- Four of these join a conveyor's two side walls and carry the sheet bed under the belt.
- Datum: the middle of the member, on the line of its end screws; x across the belt, y along it.
- Side walls: flat inner faces that must stand square and 296 mm apart, because roller holders slide in them with only 0.4 mm of play. At each end two M6 screws enter at y = ±13 mm and reach 15 mm in.
- Bed: its underside lies 12.5 mm up. M5 studs point down at (110, 32) and (−110, −32) mm, with 15 mm washers and nuts below. As the bed heats, the studs shift by up to 1.5 mm.
- Room: the belt returns 80 mm below the datum.
- Load: 150 N from a heavy part at mid-span.
- Hot oil drips past.
- 400 a year.

These members set the width and squareness of the whole frame, so their ends matter most. Each is sawn a little long, then both ends are milled in one set-up to 296 mm, which keeps them parallel.

The section is extruded in aluminium: a 40 × 25 mm box with 2 mm walls and a 3 mm flange on top. The load bends it with only 150 N × 296 mm / 4 = 11 N m.

- **Screw ports:** two round ports, 12 mm outside, run through the box at y = ±13 mm. They are tapped M6, 18 mm deep, so no nuts or brackets are needed. Two screws at each end also resist racking.
- **Flange:** 84 mm wide. It brings the studs out to y = ±32 mm, where their washers clear the box by 4.5 mm and a spanner can reach the nuts.
- **Stud holes:** 11 mm for 5 mm studs. This gives 3 mm each way, twice what the hot bed needs.

The part in build123d (millimetres):

```python
"""Cross member."""

from functools import cache
from build123d import *

CORE = {4: 3.3, 5: 4.2, 6: 5, 8: 6.8, 10: 8.5, 20: 18.5}  # tapping drills
DIE_R = 1  # small corners of the extrusions
INNER = 148
CROSS_W, CROSS_H, CROSS_WALL, CROSS_FLANGE_W, CROSS_FLANGE_T = 40, 25, 2, 84, 3
CROSS_PORT_Y, PORT_D, PORT_THREAD = 13, 12, 18
BED_STUD, BED_STUD_HOLE = (110, 32), 11  # the wide holes let the hot bed grow 3 each way
SIDES = (1, -1)  # right, left
CUT = Mode.SUBTRACT


def facing(point, way, x_dir=None):
    """A place at point whose z axis runs along way."""
    return Plane(origin=point, z_dir=way, x_dir=x_dir).location


def area(x0, x1, y0, y1, radius=0):
    """A rectangle between two pairs of coordinates."""
    with BuildSketch() as sketch:
        with Locations(((x0 + x1) / 2, (y0 + y1) / 2)):
            if radius:
                RectangleRounded(x1 - x0, y1 - y0, radius)
            else:
                Rectangle(x1 - x0, y1 - y0)
    return sketch.sketch


def cross_section():
    with BuildSketch() as section:
        RectangleRounded(CROSS_W, CROSS_H, DIE_R)
        add(area(-CROSS_FLANGE_W / 2, CROSS_FLANGE_W / 2, CROSS_H / 2 - CROSS_FLANGE_T, CROSS_H / 2))
        add(area(CROSS_WALL - CROSS_W / 2, CROSS_W / 2 - CROSS_WALL, CROSS_WALL - CROSS_H / 2, CROSS_H / 2 - CROSS_FLANGE_T, DIE_R), mode=CUT)
        with Locations(*[(e * CROSS_PORT_Y, 0) for e in SIDES]):
            Circle(PORT_D / 2)
            Circle(CORE[6] / 2, mode=CUT)
    return section.sketch


@cache
def make_cross_member():
    with BuildPart() as member:
        extrude(Plane.YZ * cross_section(), amount=INNER, both=True)
        with Locations(*[facing((s * INNER, e * CROSS_PORT_Y, 0), (s, 0, 0)) for s in SIDES for e in SIDES]):
            Hole(3, PORT_THREAD)  # M6
        with Locations(*[(s * BED_STUD[0], s * BED_STUD[1]) for s in SIDES]):
            Hole(BED_STUD_HOLE / 2)
    return member.part


result = make_cross_member()
```
